Users thread a 3 mm safety rope into a window robot by pushing it down a port, and this piece must steer it round the back of a 4 mm steel cross pin and out underneath. Take the pin's axis as datum. The port's outer edge lies 7.1 mm outboard, and the cover's inner wall 7.5 mm outboard at 17 mm height. The cover's rim runs from 8 to 10 mm outboard, its underside 2.15 mm above the axis, with free room below it. Behind and below the pin the housing is hollowed to about 8 mm radius, and side walls stand 9.4 mm apart, but only 8.1 mm in the slot through the housing's skirt, about 5.5 to 7.5 mm outboard. A fall jerks the rope with 340 N, pulling outboard. Yearly need: 50,000.

The rope must slide in by a push, and then press on the piece without crushing it. Acetal is slippery and strong enough: 340 N on a 3 mm rope over an 8 mm round is 14 MPa.

The round behind the pin has a 4 mm radius, leaving a channel of about 4 mm for the 3 mm rope and 2 mm of wall over the pin. A straight ramp rises from it to a tip 17.15 mm up, level with the port's outer edge, so the rope's end cannot pass on the wrong side.

The bore is 3.94 mm, a light press on the pin. A toe reaches 9 mm outboard and lies 0.15 mm under the cover's rim, which stops the thimble turning when the rope drags on it. At 7.6 mm wide it passes the skirt's slot with 0.2 mm on each side. A window through the body, with a 1.8 mm front wall, avoids a thick lump behind the ramp. The toe stays solid, 3.7 mm thick at its root; it may sink a little as it cools, which only adds to its play under the rim.

The part in FreeCAD (millimetres):

```python
"""Rope thimble. Sits on the rope pin and fills the room in front of it: its ramp leads the rope from the port round the pin's back.

Drawn on its side: the pin's axis is the z axis, with one end face at z = 0; x points inboard and y up.
SEAM_Z, ANCHOR_Y, THIMBLE_TIP and THIMBLE_TOE are places in the whole robot, counted from its middle and from the glass.
"""

import math
import FreeCAD as App
import Part
from FreeCAD import Vector

PIN_DRAFT = 0.55
SEAM_Z = 38
ANCHOR_Y = -131.5
ANCHOR_D = 4
ANCHOR_PLAY = 0.15
THIMBLE_R, THIMBLE_W, THIMBLE_WALL, THIMBLE_TIP, THIMBLE_TOE = 4, 7.6, 1.8, (-138.6, 53), (-140.5, 33.4)  # for a rope of 3
ANCHOR_Z = SEAM_Z - ANCHOR_D / 2 - ANCHOR_PLAY
ORIGIN, UP = Vector(0, 0, 0), Vector(0, 0, 1)


def lean(height, draft=PIN_DRAFT):
    return abs(height) * math.tan(math.radians(draft))


def polar(r, degrees):
    return Vector(r * math.cos(math.radians(degrees)), r * math.sin(math.radians(degrees)), 0)


def corners(points):
    """Each point between its two neighbours."""
    return zip(points[-1:] + points[:-1], points, points[1:] + points[:1])


def inset(points, d):
    """A counterclockwise polygon with every side moved in by d."""
    moved = []
    for before, point, after in corners(points):
        m = UP.cross(point - before).normalize()
        n = UP.cross(after - point).normalize()
        moved.append(point + (m + n) * (d / (1 + m.dot(n))))
    return moved


def polygon(points, z):
    points = [p + UP * z for p in points]
    return Part.makePolygon(points + points[:1])


def rounded(points, r, d, z):
    """The polygon at z with its corners rounded by r, then moved in by d."""
    arcs = []
    for before, point, after in corners(inset(points, d)):
        u, v = (before - point).normalize(), (after - point).normalize()
        radius = r - d if v.cross(u).z > 0 else r + d
        half = u.getAngle(v) / 2
        reach = radius / math.tan(half)
        middle = point + (u + v).normalize() * (radius / math.sin(half) - radius)
        arcs.append([p + UP * z for p in (point + u * reach, middle, point + v * reach)])
    edges = []
    for arc, following in zip(arcs, arcs[1:] + arcs[:1]):
        edges.append(Part.Arc(*arc).toShape())
        edges.append(Part.LineSegment(arc[2], following[0]).toShape())
    return Part.Wire(edges)


(tip_y, tip_z), (toe_y, toe_z) = ((y - ANCHOR_Y, z - ANCHOR_Z) for y, z in (THIMBLE_TIP, THIMBLE_TOE))
ledge, inner = SEAM_Z - ANCHOR_PLAY - ANCHOR_Z, tip_y + THIMBLE_WALL
knee = (tip_y + 0.9, tip_z - 0.9)
ramp = math.degrees(math.atan2(knee[1], knee[0]) - math.acos(THIMBLE_R / math.hypot(*knee)))
narrowing = lean(THIMBLE_W)

# Straight-sided part of the outline, with the room above the ledge still filled
toe = Vector(toe_y, toe_z, 0)
along = (Vector(0, -THIMBLE_R, 0) - toe).normalize()
foot = toe - along * toe.dot(along)  # the underside's nearest point to the pin's axis
foot_top = foot * (1 - narrowing / foot.Length)
outline = [polar(THIMBLE_R, ramp), Vector(knee[0], knee[1], 0), Vector(toe_y, tip_z + tip_y - toe_y, 0), toe, foot]
outline_top = [polar(THIMBLE_R - narrowing, ramp)] + inset(outline, narrowing)[1:4] + [foot_top]
body = Part.makeLoft([polygon(outline + [ORIGIN], 0), polygon(outline_top + [ORIGIN], THIMBLE_W)], True, True)

# Room above the ledge; its drafted walls meet in a cone at the inside corner
corner = Vector(tip_y, ledge, 0)
side = Part.Face(polygon([
    Vector(toe_y - 1, ledge, 0),
    corner,
    Vector(tip_y + narrowing, ledge, THIMBLE_W),
    Vector(toe_y - 1, ledge, THIMBLE_W),
], 0)).extrude(Vector(0, 20, 0))
floor = Part.Face(polygon([
    corner,
    Vector(tip_y, ledge - narrowing, THIMBLE_W),
    Vector(tip_y, ledge, THIMBLE_W),
], 0)).extrude(Vector(toe_y - 1 - tip_y, 0, 0))
turn = Part.makeCone(0, narrowing, THIMBLE_W, corner, UP, 90)
turn.rotate(corner, UP, -90)
body = body.cut([side, floor, turn])

# Round back, trimmed flush with the underside
start = math.degrees(math.atan2(foot.y, foot.x))
back = Part.makeCone(THIMBLE_R, THIMBLE_R - narrowing, THIMBLE_W, ORIGIN, UP, ramp - start)
back.rotate(ORIGIN, UP, start)
below = Part.Face(polygon([
    foot,
    foot_top + UP * THIMBLE_W,
    foot * 2 + UP * THIMBLE_W,
    foot * 2,
], 0)).extrude(along * 5)
below.translate(along * -1)
body = body.fuse(back.cut(below)).removeSplitter()

window = [
    Vector(inner, -1, 0),
    Vector(-THIMBLE_R + 0.2, -1, 0),
    Vector(-THIMBLE_R + 0.2, 2.5, 0),
    Vector(-0.2, THIMBLE_R, 0),
    Vector(inner, tip_z - 5.4, 0),
]
opening = Part.makeLoft([rounded(window, 0.3, narrowing, 0), rounded(window, 0.3, 0, THIMBLE_W)], True, True)

# Pin bore and the chamfer at its mouth
bore_r, size = (ANCHOR_D - 0.06) / 2, 0.4
bore = Part.makeCylinder(bore_r, THIMBLE_W)
lead_in = Part.makeCone(bore_r, bore_r + size, size, Vector(0, 0, THIMBLE_W - size))

thimble = body.cut(opening).cut(bore).cut(lead_in).removeSplitter()

result = thimble
Part.show(result)
```
